Each side of a centrifuge's lid swings on one of these pins, pushed in from the outside, and 8,000 are needed a year. Outward from the inner ear's free face, the pin passes that ear (0 to 3 mm, bore 4.2 mm), an O-ring of 4 mm bore, a fixed post (4.7 to 10.2 mm, bore 4.1 mm) and the outer ear (10.5 to 13.5 mm, bore 4.2 mm), then carries a loose torsion spring of 5.4 mm inside and 7.6 mm outside diameter from 13.9 to 30 mm. A push on the open lid presses the post against the pin with 160 N; the lid's underside stays 4.5 mm from the axis, 15 mm is free inboard, and the hinge is wiped with soap or 70% ethanol.

One turned piece can be both hinge and spring arbor. I choose 303 stainless steel, which turns freely and needs no plating against wet cloths.

The 4 mm shank suits the bores. With the post 5.95 and 4.55 mm from the middles of the ears, 160 N bends it with 160 × 5.95 × 4.55 / 10.5 = 413 N mm. Its section modulus is 6.3 mm³, so the stress is 66 MPa, well below yield.

Beyond the outer ear the pin steps up to 4.8 mm. The step stops it 0.15 mm from the ear, and the thicker part holds the spring with 0.3 mm of play all round. A head of 6.35 mm, the full diameter of quarter-inch bar, is wider than the spring's bore and keeps the spring on.

At the inner end a groove, 3.2 mm in diameter and 0.7 mm wide, takes a standard retaining clip just past the inner ear. It lies outside the loaded span. A 0.6 mm chamfer leads the tip through the bores and the O-ring.

CAD program (OpenSCAD, mm):

```openscad
// Hinge pin. z runs outward from its inner tip, which lies 2.15 mm inboard of the inner ear's free face.

$fn = 96;

PIN_D = 4;
// for a DIN 6799 clip
GROOVE_D = 3.2;
GROOVE_W = 0.7;
// the spring sits on the arbor, under the head
PIN_GROOVE = 1.3;
PIN_SHANK = 15.8;
PIN_L = 34;
ARBOR_D = 4.8;
PIN_HEAD = [6.35, 1.2];  // diameter, height

r = PIN_D / 2;
arbor = ARBOR_D / 2;
head = PIN_HEAD[0] / 2;
neck = PIN_L - PIN_HEAD[1];

// A solid about z from corners [r, z].
module turned(corners) {
    rotate_extrude()
        polygon(corners);
}

turned([
    [0, 0], [r - 0.6, 0], [r, 0.6],
    [r, PIN_GROOVE], [GROOVE_D / 2, PIN_GROOVE],
    [GROOVE_D / 2, PIN_GROOVE + GROOVE_W], [r, PIN_GROOVE + GROOVE_W],
    [r, PIN_SHANK], [arbor, PIN_SHANK],
    [arbor, neck], [head, neck],
    [head, PIN_L], [0, PIN_L]
]);
```
